We need the half of a belt clamp that ties a moving carriage to its toothed belt. One goes on each of three axes, so 1,200 a year.

Datum: the fixed bed, below the plane of the belt's back. x runs along the belt, y away from its teeth, z up. The belt is 10 wide and lies at z = 2 to 12; its web is 0.63 thick without teeth. A toothed comb, 6 thick, closes from the tooth side with two M3 x 12 screws at x = ±4.5, z = 15.6. The carriage rests at z = 12 and is held by M3 screws at x = ±14, y = 4.25. Above the belt it has a window 20 long, which reaches y = 8.75 and is free to z = 20.

Room between the guide blocks is 37 along x, and a rail stands at y = 9.2. The belt pulls 43 N steadily and 100 N at stall. The clamp must grip without relying on screw torque.

The grip has to come from geometry, so the belt's back lies in a channel 0.53 deep. The web is 0.63, and the comb stops on the lands beside the channel after squeezing it by 0.1. Tightening the screws harder changes nothing.

The bar is 36 long, which spreads the pull over 18 belt teeth and fits between the guide blocks. It is 7.5 thick behind the belt and clears the rail by 1.7. Its underside runs 0.8 above the bed. A head 16 wide rises to z = 19 through the carriage's window and takes the comb's two screws above the belt. The carriage's screws get threads through the full 11.2 height; at stall each carries 50 N across.

It is milled from a 6061-T6 block with the channel upward, so channel and lands are cut in one clamping. Tumbling takes off the burrs before black anodising.

The model, in OpenSCAD:

```openscad
// Belt anchor. The belt's back lies in its channel. Origin: on the bed, under the middle of the channel's floor.

$fn = 96;
eps = 0.01;

BELT_W = 10;
BELT_LOW = 2;
BELT_BACK = 0.38;
BELT_LAND = 0.25;
CLAMP_L = 36;
CLAMP_LOW = 0.8;
CLAMP_TOP = BELT_LOW + BELT_W;
CLAMP_HEAD = [16, 19];
CLAMP_T = 7.5;
CLAMP_HANGERS = [14, 4.25];  // the screws through the carriage
CLAMP_SCREWS = [4.5, 15.6];  // those across the belt
BELT_SQUEEZE = 0.1;
CLAMP_LAND = BELT_BACK + BELT_LAND - BELT_SQUEEZE;  // the anchor's lands, on which the comb is screwed down

// A hole down from the origin, open at both ends. At a thread's major diameter it is tapped.
module hole(d, depth) {
    translate([0, 0, -depth - eps])
        cylinder(d = d, h = depth + 2 * eps);
}

// A bar along the belt, with a head above the belt for the two screws.
module clamp_half(face, thick) {
    translate([0, face + thick, 0])
        rotate([90, 0, 0])
            linear_extrude(thick)
                offset(r = -1.5) offset(delta = 1.5) {
                    translate([-CLAMP_L / 2, CLAMP_LOW])
                        square([CLAMP_L, CLAMP_TOP - CLAMP_LOW]);
                    translate([-CLAMP_HEAD[0] / 2, CLAMP_LOW])
                        square([CLAMP_HEAD[0], CLAMP_HEAD[1] - CLAMP_LOW]);
                }
}

difference() {
    clamp_half(-CLAMP_LAND, CLAMP_LAND + CLAMP_T);

    // the belt's channel
    translate([-CLAMP_L / 2 - eps, -CLAMP_LAND - eps, BELT_LOW - 0.2])
        cube([CLAMP_L + 2 * eps, CLAMP_LAND + eps, BELT_W + 0.4]);

    for (side = [-1, 1]) {
        translate([side * CLAMP_SCREWS[0], -CLAMP_LAND, CLAMP_SCREWS[1]])
            rotate([90, 0, 0])
                hole(3, CLAMP_LAND + CLAMP_T);
        translate([side * CLAMP_HANGERS[0], CLAMP_HANGERS[1], CLAMP_TOP])
            hole(3, CLAMP_TOP - CLAMP_LOW);
    }
}
```
